Four motor leads, 3.5 to 4 mm thick, run through a hollow shaft that spins at 2,250 rpm in a robot's forearm. They must never touch it.

Measure along the axis from the front face of the spindle's web, positive forward. The web has a 22 mm bore from 0 back to −13, and clear space in front, 47 mm across between screw heads. The spinning shaft and its pulley have a 24 mm bore and reach from −16 back to −76; between web and shaft the way is no narrower. Behind that is a fixed plate with a 26 mm hole, from −86 to −91.

The spindle turns slowly, by half a turn each way, and the leads twist with it. They are pulled through with round plugs of 11 mm. Assembly is from the front, and in the built arm there is no room for a tool behind. Annual need: 300.

A thin tube fixed in the spindle shields the leads for the whole length of the spinning bore. It runs back to −87, beyond the pulley and 1 mm into the plate's hole, so no lead can sag onto a turning edge.

Outside it is 21.4 mm, which leaves 1.3 mm to the shaft all round, and 1.1 mm at the shaft's front edge, where the barb's taper runs in. Inside it is 18 mm, so an 11 mm plug passes with leads beside it. The front mouth widens to 20 mm.

With no access behind, it has to lock by itself. A collar 26 mm across stops on the web. A barb 22.7 mm across snaps out behind the 13 mm long bore, with 0.2 mm to spare. Pushing it through squeezes the ring by 0.7 / 22.7 = 3%, which acetal takes and springs back from. A long taper leads it in.

Acetal is also slippery, so the leads can twist and slide without wear. At 300 a year it is turned from rod; a mould would not pay.

CAD program (build123d, mm):

```python
"""Cable sleeve. z points forward, and z = 0 lies 10 behind the front face of the spindle's web."""

from math import hypot
from typing import NamedTuple
from build123d import *

STOCK = 3  # on machined faces of castings
PITCH = {3: 0.5, 4: 0.7, 5: 0.8, 6: 1, 8: 1.25, 10: 1.5, 12: 1, 14: 2, 16: 2, 25: 1.5, 32: 1.5}  # M12, M25 and M32 are the fine threads of fittings
RUN_OUT = 3  # pitches of drilled hole under a blind thread


class Seat(NamedTuple):
    """A round seat about a face's origin; one with a lead-in is a fit, H7."""
    face: Plane
    d: float
    depth: float
    lead: float = 0
    above: float = 0


class Flat(NamedTuple):
    """A machined face: all that stands over it within its outline is cut away."""
    face: Plane
    outline: Face
    above: float = 3 * STOCK


def outline(points):
    """A flat face through points (u, v); a third number rounds that corner."""
    face = Face(Wire.make_polygon([p[:2] for p in points]))
    for u, v, r in (p for p in points if len(p) > 2):
        face = face.fillet_2d(r, [min(face.vertices(), key=lambda c: hypot(c.X - u, c.Y - v))])
    return face if face.normal_at().Z > 0 else -face


def turn(profile, face=Plane.XY, mode=Mode.ADD):
    """Revolves a profile of (radius, height) about a face's normal."""
    revolve(face.location * Plane.XZ.location * outline(profile), Axis(face.origin, face.z_dir), mode=mode)


def slab(shape, low, high, face=Plane.XY, taper=0, mode=Mode.ADD):
    """An outline extruded between two heights over a face."""
    extrude(face.offset(low) * shape, high - low, taper=taper, mode=mode)


def hole_profile(h):
    top, r = h.above + 0.01, h.d / 2
    if h.cone:
        mouth = [(h.cone / 2, top), (h.cone / 2, 0), (r, r - h.cone / 2)]
    elif h.sink[0]:
        mouth = [(h.sink[0] / 2, top), (h.sink[0] / 2, -h.sink[1]), (r, -h.sink[1])]
    else:
        mouth = [(r, top)]
    if h.kind == "tap":
        core, floor = r - PITCH[h.d] / 2, -h.depth - RUN_OUT * PITCH[h.d]
        return [(0, top), *mouth, (r, -h.depth), (core, -h.depth), (core, floor), (0, floor)]
    return [(0, top), *mouth, (r, -h.depth), (0, -h.depth - 0.3 * h.d * (h.kind == "blind"))]


def seat_profile(s):
    top, r = s.above + 0.01, s.d / 2
    mouth = [(r + s.lead, top), (r + s.lead, 0), (r, -s.lead)] if s.lead else [(r, top)]
    return [(0, top), *mouth, (r, -s.depth), (0, -s.depth)]


def machine(*features):
    """Cuts flats, seats and holes from the piece that is being built."""
    for f in features:
        if isinstance(f, Flat):
            slab(f.outline, 0, f.above, f.face, mode=Mode.SUBTRACT)
        elif isinstance(f, Seat):
            turn(seat_profile(f), f.face, Mode.SUBTRACT)
        else:
            tool = Solid.revolve(Plane.XZ * outline(hole_profile(f)), 360, Axis.Z)
            add([f.face.location * Pos(*spot) * tool for spot in f.spots], mode=Mode.SUBTRACT)


def revolved(profile, *features):
    with BuildPart() as p:
        turn(profile)
        machine(*features)
    return p.part


SPINDLE_WEB = 10
SLEEVE_D = 22
SLEEVE_END, SLEEVE_SEAT_R, BARB_R, BARB_Z = -77, SLEEVE_D / 2 - 0.03, SLEEVE_D / 2 + 0.35, -3.2  # keeps the wrist's leads off the fast hollow shaft
SLEEVE = [(9.5, SLEEVE_END), (10.7, SLEEVE_END), (10.7, BARB_Z - 4), (BARB_R, BARB_Z - 0.5), (BARB_R, BARB_Z), (SLEEVE_SEAT_R, BARB_Z), (SLEEVE_SEAT_R, SPINDLE_WEB),
          (13, SPINDLE_WEB), (13, SPINDLE_WEB + 3), (10, SPINDLE_WEB + 3), (9, SPINDLE_WEB + 2), (9, SLEEVE_END + 0.5)]

result = revolved(SLEEVE)
```
